Eight magnets are bonded round the rotor of a servo motor. If a bond fails or a magnet chips, nothing may reach the stator. This part keeps them in.

- Magnets: 30.1 mm long, 5 g each, centre of mass 13 mm from the axis, highest points on a 29.2 mm circle.
- The part slides on over them from one end.
- Stator bore: 31 mm. At least 0.4 mm of air must stay all round.
- Speed: 6,000 rpm.
- It lies in the magnetic gap, so it must neither short the flux nor take more of the gap than it needs.
- Rings 28 mm across close the rotor at both ends of the magnets.
- Yearly need: 30,000.

Between the magnets' crowns and the stator there is 0.9 mm on the radius, and 0.4 mm of it must stay air. I use 0.1 mm for adhesive and 0.3 mm for the wall, which makes a tube of 30 mm outside and 29.4 mm inside and leaves 0.5 mm of air.

Strength doesn't set the wall. At 6,000 rpm each magnet pulls 0.005 × 0.013 × 628² = 26 N. Eight of them put 8 × 26 / 2π = 33 N into a wall section of 9 mm², or under 4 MPa. Magnets that have come loose bear only along their crowns, and so bend the wall too. With 0.132 as the factor for eight even loads on a ring, that is 26 × 14.85 / 2 × 0.132 = 25.5 N mm on a section modulus of 30.1 × 0.3² / 6 = 0.45 mm³, or 57 MPa. Annealed 304 yields at about 200 MPa.

Annealed 304 stainless is practically non-magnetic, so it doesn't short the poles, and a thin wall limits its eddy currents. Drawn tube comes with the wall and roundness that this needs. Drawing makes 304 slightly magnetic, so the tube is ordered annealed after its last pass. It is sawn to the magnets' 30.1 mm and tumbled to take off the burrs, which would scrape the adhesive as it slides on.

The ends aren't safe with rings of 28 mm. These leave 0.7 mm open all round inside the tube's 29.4 mm, which lets chips out, and only adhesive keeps the tube from creeping endwise. I therefore ask the rings' designer to make both 29.8 mm across before a rotor is built: they then lap the tube's wall by 0.2 mm, hold it at both ends and still leave 0.6 mm of air to the stator. The tube suits them as it is: its ends are square, and it is as long as the magnets between the rings.

CAD program (build123d, mm):

```python
"""Magnet sleeve."""

from build123d import *

SHEET = 0.35
STATOR_SHEETS = 68
END_SHEETS = 9
STACK_SHEETS = STATOR_SHEETS + 2 * END_SHEETS
STACK_L = STACK_SHEETS * SHEET
SLEEVE_D, SLEEVE_T = 30, 0.3


def section(*points):
    """Half a section (radius, height), to revolve about z."""
    with BuildSketch(Plane.XZ) as half:
        with BuildLine():
            Polyline(*points, close=True)
        make_face()
    return half.sketch


def ring_section(inner, outer, height, inside=0.0, outside=0.0, foot=0.0):
    """Half the section of a ring, with the chamfers of its bore and its rim."""
    r, big, top = inner / 2, outer / 2, foot + height
    points = [(r, foot + inside), (r + inside, foot), (big - outside, foot), (big, foot + outside),
              (big, top - outside), (big - outside, top), (r + inside, top), (r, top - inside)]
    return section(*dict.fromkeys(points))


with BuildPart() as sleeve:
    revolve(ring_section(SLEEVE_D - 2 * SLEEVE_T, SLEEVE_D, STACK_L), Axis.Z)

result = sleeve.part
```
